A servomotor turns a robot's tool axis through one spur stage and a hollow reducer. This is the large gear of the stage, 200 a year.

Datum is the seating face on the reducer's hollow input shaft.

- Shaft: spigot 75.96 mm in diameter and 9 mm high; shoulder out to 100 mm; six M5 threads on an 88 mm circle.
- Pinion: 22 teeth, module 2, 20°, centre distance 110 mm, teeth from 1 mm below to 21 mm above the datum.
- Housing: ceiling 22 mm above the datum, wall at 109 mm radius apart from the pinion's side.
- Torque on this gear: 40 N m continuous, 100 N m peak, at up to 1,130 rpm in both directions, in oil.

The centre distance sets the tooth count: 2 × 110 / 2 − 22 = 88 teeth, a 4:1 stage with a 180 mm tip diameter.

Peak torque puts 100 / 0.088 = 1,140 N on the teeth. With an 18 mm face and a form factor of 0.44, bending is 1,140 / (18 × 2 × 0.44) = 72 MPa. 42CrMo4 takes that easily, and induction hardening gives the flanks their wear life. The flanks stay as hobbed, with each tooth thinned by 0.12 mm for running play.

The blank is turned from a ring. One side is dished to a 10 mm web, which leaves 9.5 mm of rim below the tooth roots. The M5 heads end 15 mm above the seat, below the 18 mm rim and clear of the ceiling. The 76 mm bore is ground after hardening, so that the gear runs true on its spigot.

CAD program (CadQuery, mm):

```python
"""Wheel A6."""

import math
import cadquery as cq

SIDES = (-1, 1)
BACKLASH = 0.12  # no machine here grinds flanks, so the teeth alone are hardened, by induction, and stay as hobbed

module, teeth = 2, 88
width, web, bore = 18, 10, 76
screws_r, screws_count, clearance = 44, 6, 5.5


def polar(r, angle):
    return r * math.cos(math.radians(angle)), r * math.sin(math.radians(angle))


def toothed(module, teeth):
    """An involute outline of 20 degrees with a tooth on x."""
    pitch = module * teeth / 2
    base, tip, root = pitch * math.cos(math.radians(20)), pitch + module, pitch - 1.25 * module

    def involute(r):
        a = math.acos(min(base / r, 1))
        return math.degrees(math.tan(a) - a)

    def half(r):
        return math.degrees((math.pi * module / 2 - BACKLASH) / (2 * pitch)) + involute(pitch) - involute(r)

    radii = [root + (tip - root) * k / 6 for k in range(7)]
    sketch = cq.Workplane("XY").moveTo(*polar(root, -half(root)))
    for k in range(teeth):
        at = 360 * k / teeth
        rise, fall = ([polar(r, at + side * half(r)) for r in radii] for side in SIDES)
        sketch = (
            sketch.spline(rise[1:], includeCurrent=True)
            .threePointArc(polar(tip, at), fall[-1])
            .spline(fall[-2::-1], includeCurrent=True)
            .threePointArc(polar(root, at + 180 / teeth), polar(root, at + 360 / teeth - half(root)))
        )
    return sketch.close()


r, dish = bore / 2, module * (teeth / 2 - 6)

# dish and bore
hollow = (
    cq.Workplane("XZ")
    .polyline([
        (0, 0), (0, width), (dish, width), (dish, web + 2),
        (dish - 2, web), (r, web), (r, 0.5), (r + 0.5, 0),
    ])
    .close()
    .revolve(360, (0, 0, 0), (0, 1, 0))
)

wheel_holes = (
    cq.Workplane("XY")
    .polarArray(screws_r, 0, 360, screws_count)
    .circle(clearance / 2)
    .extrude(web + 1)
)

result = toothed(module, teeth).extrude(width).cut(hollow).cut(wheel_holes)
```
